This shaft takes the power of a motor behind the robot's elbow to a bevel gear in the wrist. Each arm has two, so plan for 400 a year.

Distances run back from the point where the gear's axis meets its mate's. The gear has an 8 mm bore, lies from 8 to 20, and needs a key 2 wide and 8 long and a seat for its set screw. One ball bearing, 12 × 24 × 6, starts at 28. A second, 15 × 24 × 5, ends at 141. A coupling of 14 bore with a 5 × 16 key starts at 678, and the shaft must end at 699. The motor's face is at 730.

Gear, shims and both bearings are fitted from the gear's end. The shaft then slides through holes of 19 mm. It runs at up to 4,000 rpm and carries about 1 N m.

Torque is small, so whirling sets the diameter. Between the second bearing and the motor's face, 589 mm are unsupported. Taken as hinged at both ends, a 16 mm steel shaft whirls at (π/2)√(EI/mL⁴), about 5,600 rpm, clear of 4,000. A 12 mm shaft would come down to about 4,200, right at running speed. In a 19 mm hole, 16 mm still leaves 1.5 all round.

I take bright C45 bar of 16 and leave its surface as it comes from 144 to 675. Only the ends are turned. Towards the gear it steps down to 15, 12 and 8, so everything goes on from that end: the gear and shims slide, and the bearings, whose seats are 0.01 over their bores, are pressed. The 15 mm seat is ground.

The 8 mm end has a key seat 1.2 deep and a small flat under the set screw, so that a burr never jams the gear when its shim is changed. The other end is 13.96 for the coupling, with a 5 mm key seat. The whole shaft is 691 long.

The part in CadQuery (millimetres):

```python
"""Drive shaft."""

import math
import cadquery as cq

FORE_L = 565
PLAY = 0.04
SEAT_FIT = 0.01
LEAD = 0.5
KEY_W = 5
KEY_L = 16
KEY_SEAT = 3
ARM_MOTOR_SHAFT = 14
PINION_BEARING_BORE, PINION_BEARING_WIDTH = 12, 6
SHAFT_BEARING_BORE = 15
MITRE_KEY_W, MITRE_KEY_L, MITRE_KEY_SEAT = 2, 8, 1.2  # DIN 6885 for a shaft of 8
MITRE_FLAT, MITRE_FLAT_L = 0.6, 5  # under the set screw, so that its mark does not jam the gear when a shim is changed
MITRE_FRONT = 8
MITRE_KEY_AT = 14
MITRE_SCREW_AT = 15.5
WRIST_NECK = 141
COUPLING_X = (113, 158)
SHAFT_END = 134
PINION_SEAT = 28
CROSS_D = 8
DRIVE_D = 16


def chamfered(profile):
    """Corners (r, z) of a half section; a third number chamfers that corner."""
    out = []
    for before, here, after in zip(profile[-1:] + profile, profile, profile[1:] + profile[:1]):
        if len(here) == 2:
            out.append(here)
            continue
        for other in (before, after):
            share = here[2] / math.dist(here[:2], other[:2])
            out.append((here[0] + (other[0] - here[0]) * share, here[1] + (other[1] - here[1]) * share))
    return out


def key_seat(shaft, middle, width=KEY_W, length=KEY_L, depth=KEY_SEAT):
    """The cutter of a key's seat on the +x side of a shaft."""
    plane = cq.Plane(origin=(shaft / 2 - depth, 0, middle), xDir=(0, 0, 1), normal=(1, 0, 0))
    return cq.Workplane(plane).slot2D(length, width).extrude(width)


HUB_FIT = (ARM_MOTOR_SHAFT - PLAY) / 2
CROSS_FIT = (CROSS_D + SEAT_FIT / 2) / 2
DRIVE_END, DRIVE_KEY = FORE_L + SHAFT_END, FORE_L + SHAFT_END - KEY_L / 2 - 2
DRIVE_STEP, DRIVE_SEAT, DRIVE_SEAT_END = PINION_SEAT + PINION_BEARING_WIDTH, SHAFT_BEARING_BORE + SEAT_FIT, WRIST_NECK + 3
DRIVE_SHAFT = [(0, MITRE_FRONT), (CROSS_FIT, MITRE_FRONT, LEAD), (CROSS_FIT, PINION_SEAT + 0.2), ((PINION_BEARING_BORE + SEAT_FIT) / 2, PINION_SEAT + 0.2, 0.3),
               ((PINION_BEARING_BORE + SEAT_FIT) / 2, DRIVE_STEP), (DRIVE_SEAT / 2, DRIVE_STEP, 0.3), (DRIVE_SEAT / 2, DRIVE_SEAT_END), (DRIVE_D / 2, DRIVE_SEAT_END),
               (DRIVE_D / 2, FORE_L + COUPLING_X[0] - 3), (HUB_FIT, FORE_L + COUPLING_X[0] - 1), (HUB_FIT, DRIVE_END, LEAD), (0, DRIVE_END)]

mitre_flat = cq.Workplane("XY").box(CROSS_D, CROSS_D, MITRE_FLAT_L).translate((0, CROSS_D - MITRE_FLAT, MITRE_SCREW_AT))

result = (
    cq.Workplane("XZ")
    .polyline(chamfered(DRIVE_SHAFT))
    .close()
    .revolve(360, (0, 0, 0), (0, 1, 0))
    .cut(key_seat(CROSS_D, MITRE_KEY_AT, MITRE_KEY_W, MITRE_KEY_L, MITRE_KEY_SEAT))
    .cut(mitre_flat)
    .cut(key_seat(ARM_MOTOR_SHAFT, DRIVE_KEY))
)
```
